- Equipment floor under a robot tractor's rain cover; 30 a year.
- Datum: frame top, centreline; x rearward, mm.
- Frame threads M6: x -495 and -195 at y 0, ±150 (these also hold a 30 kg battery); x 175 at y ±100. M8: (278,±82).
- M5 units, centre then hole spacing: (205,±195) 136×84; (-40,0) 184×236; (-570,-175) 60×116; (385,135), (-575,190), (340,225) 76×0; (385,-160) 0×180; (-541,0) 0×86; (412,225), (412,55), (-545,110) 0×50; (-597,0) 0×160.
- Passing through: 55 tube (300,0); 36 knob (340,225); 16 sockets (300,±150), (-140,-165); 22 sounder (390,-20); drives from x -100 to 65, beyond y ±195.
- Cover tail: 4.2 thick, outside foot at x 452, z 10, leaning 4° forward; two M5 screws at y ±150, 26 up. It stands on rubber feet at (450,±248).

Nearly everything here is a hole position, so the part is one laser-cut sheet with a single bend. I use 3 mm aluminium 5052, which bends well and stays light. The battery's weight goes straight into the frame at its M6 points.

The units screw into 34 self-clinching M5 nuts in 6.4 mm holes, so nobody has to hold a nut under the frame.

Each side is notched from x -112 to 75, in to y ±190. That leaves at least 5 mm round the drives. The tube gets a 70 mm hole.

At the tail, a leg 400 mm wide is bent up by 94 degrees to lie against the leaning cover, and carries two more clinch nuts. Beside it, two tabs run on to x 464 and carry the cover's rubber feet. The outline's corners have a 10 mm radius.

The part in CadQuery (millimetres):

```python
"""Deck."""

import math
import cadquery as cq

CLEAR = {3: 3.4, 4: 4.5, 5: 5.5, 6: 6.6, 8: 9, 10: 11, 12: 13.5, 16: 17, 20: 21}
CLINCH_HOLE = 6.4  # for a self-clinching nut M5
COVER_WALL = 4.2
COVER_FOOT = 320  # its lower edge above the grass
COVER_TAIL = 452
COVER_DRAFT = 4
TAIL_SCREWS = (-150, 150)
SKIRT_UP = 26
STOP_HOLE = 22.3
FRAME_TOP = 310
CROSS_X, REAR_TUBE_X = (-495, -195), 175
DECK_T, DECK_FRONT, DECK_HALF, DECK_NOTCH, DECK_LEG = 3, -645, 280, (-112, 75, 190), (400, 50)
DECK_TAB = (464, 216)  # its end and its inner edge
DECK_SCREW_Y = 100
HITCH_X = 300
YAW_LIMIT = 30
BLOCK_WIDE = 70
HEAD_D = 55
BUFFER_D = 50
BUFFER_BACK = 60
HOLD_Y = 150
BOX_X = -40
BOX_FEET = (184, 236)
DRIVER_AT = (205, 195)
DRIVER_HOLES = (136, 84)
CONTACTORS_AT, CONTACTOR_HOLES, ISOLATOR_AT, ISOLATOR_HOLES = [(385, 135), (-575, 190)], 76, (340, 225), 76
FUSES_AT = [(412, 225), (412, 55), (-545, 110)]
FUSE_HOLES = 50
CHOPPER_AT = (385, -160)
CHOPPER_HOLES = 180
SAFETY_AT = (-570, -175)
SAFETY_HOLES = (60, 116)
DIODE_AT = (-541, 0)
DIODE_HOLES = 86
SOUNDER_AT = (390, -20)
SOCKETS_AT, SOCKET_HOLE = [(300, 150), (300, -150), (-140, -165)], 16.2  # for the picker, the buttons in the cover and the low scanner
TOWER_T = 3
TOWER_X = -628
TOWER_FOOT = (50, 80)


def sin(degrees):
    return math.sin(math.radians(degrees))


def cos(degrees):
    return math.cos(math.radians(degrees))


def tan(degrees):
    return math.tan(math.radians(degrees))


def grid(long, wide):
    return sorted({(x * long / 2, y * wide / 2) for x in (-1, 1) for y in (-1, 1)})


def both_sides(half):
    """A closed outline from its half on the +y side."""
    return [(x, -y) for x, y in half] + [(x, y) for x, y in half[::-1]]


TAIL = cq.Plane(origin=(COVER_TAIL, 0, COVER_FOOT), xDir=(0, 1, 0), normal=(cos(COVER_DRAFT), 0, sin(COVER_DRAFT)))
TAIL_SEATS = [TAIL.toWorldCoords((y, SKIRT_UP)) for y in TAIL_SCREWS]


def skirt_leg(at_foot, thick, base_z):
    """How far out a sheet that lies at base_z starts its bend, so that its leg lies against the inside of the cover."""
    return at_foot - (COVER_WALL + 2 * thick) / cos(COVER_DRAFT) - (base_z + 2 * thick - COVER_FOOT) * tan(COVER_DRAFT)


BUFFER_REACH = BLOCK_WIDE / 2 + BUFFER_D / 2
BUFFERS = [(BUFFER_REACH * sin(YAW_LIMIT) - BUFFER_BACK * cos(YAW_LIMIT), side * (BUFFER_BACK * sin(YAW_LIMIT) + BUFFER_REACH * cos(YAW_LIMIT))) for side in (-1, 1)]
TOWER_SCREWS = [(TOWER_X + 2 * TOWER_T + TOWER_FOOT[0] / 2, y) for y in (-TOWER_FOOT[1], TOWER_FOOT[1])]
DRIVERS_AT = [(DRIVER_AT[0], side * DRIVER_AT[1]) for side in (-1, 1)]
UNIT_SCREWS = ([(x + u, y + v) for x, y in DRIVERS_AT for u, v in grid(*DRIVER_HOLES)] + [(x + u, y) for x, y in CONTACTORS_AT for u, _ in grid(CONTACTOR_HOLES, 0)]
               + [(ISOLATOR_AT[0] + u, ISOLATOR_AT[1]) for u, _ in grid(ISOLATOR_HOLES, 0)] + [(x, y + v) for x, y in FUSES_AT for _, v in grid(0, FUSE_HOLES)]
               + [(x + u, y + v) for (x, y), holes in ((CHOPPER_AT, (0, CHOPPER_HOLES)), (DIODE_AT, (0, DIODE_HOLES)), (SAFETY_AT, SAFETY_HOLES)) for u, v in grid(*holes)])
MOUNTS = [(BOX_X + x, y) for x, y in grid(*BOX_FEET)]
DECK_NUTS = UNIT_SCREWS + TOWER_SCREWS + MOUNTS
TRAY_SCREWS = [(x, 0) for x in CROSS_X]
HOLD_SCREWS = [(x, y) for x in CROSS_X for y in (-HOLD_Y, HOLD_Y)]
DECK_SCREWS = [(REAR_TUBE_X, y) for y in (-DECK_SCREW_Y, DECK_SCREW_Y)]

tail, (notch_from, notch_to, notch_y) = skirt_leg(COVER_TAIL, DECK_T, FRAME_TOP), DECK_NOTCH
outline = both_sides([(DECK_FRONT, DECK_HALF - 45), (DECK_FRONT + 55, DECK_HALF), (notch_from, DECK_HALF), (notch_from, notch_y), (notch_to, notch_y), (notch_to, DECK_HALF),
                      (DECK_TAB[0], DECK_HALF), DECK_TAB, (tail, DECK_TAB[1])])
deck = cq.Workplane("XY").polyline(outline).close().extrude(DECK_T).edges("|Z").fillet(10)
for places, d in ((DECK_NUTS, CLINCH_HOLE), (TRAY_SCREWS + HOLD_SCREWS + DECK_SCREWS, CLEAR[6]), ([(HITCH_X + x, y) for x, y in BUFFERS], CLEAR[8]),
                  ([(HITCH_X, 0)], HEAD_D + 15), ([ISOLATOR_AT], 40), (SOCKETS_AT, SOCKET_HOLE), ([SOUNDER_AT], STOP_HOLE)):
    deck = deck.cut(cq.Workplane("XY").pushPoints(places).circle(d / 2).extrude(DECK_T))

# The bend at the tail and the leg beyond it
angle = 90 + COVER_DRAFT
wide, long = DECK_LEG


def on_bend(r, turn, out=0):
    """A point at radius r of the bend after a turn, and then straight on by out."""
    return (tail + r * sin(turn) + out * cos(turn), 2 * DECK_T - r * cos(turn) + out * sin(turn))


upright = (
    cq.Workplane("XZ")
    .moveTo(*on_bend(2 * DECK_T, 0))
    .threePointArc(on_bend(2 * DECK_T, angle / 2), on_bend(2 * DECK_T, angle))
    .lineTo(*on_bend(2 * DECK_T, angle, long))
    .lineTo(*on_bend(DECK_T, angle, long))
    .lineTo(*on_bend(DECK_T, angle))
    .threePointArc(on_bend(DECK_T, angle / 2), on_bend(DECK_T, 0))
    .close()
    .extrude(wide / 2, both=True)
)

foot_x, foot_z = on_bend(2 * DECK_T, angle)
leg = cq.Plane(origin=(foot_x, 0, foot_z), xDir=(0, -1, 0), normal=(-cos(COVER_DRAFT), 0, -sin(COVER_DRAFT)))
seats = [leg.toLocalCoords(seat - cq.Vector(0, 0, FRAME_TOP)) for seat in TAIL_SEATS]
upright = upright.cut(cq.Workplane(leg).pushPoints([(p.x, p.y) for p in seats]).circle(CLINCH_HOLE / 2).extrude(DECK_T))

result = deck.union(upright)
```
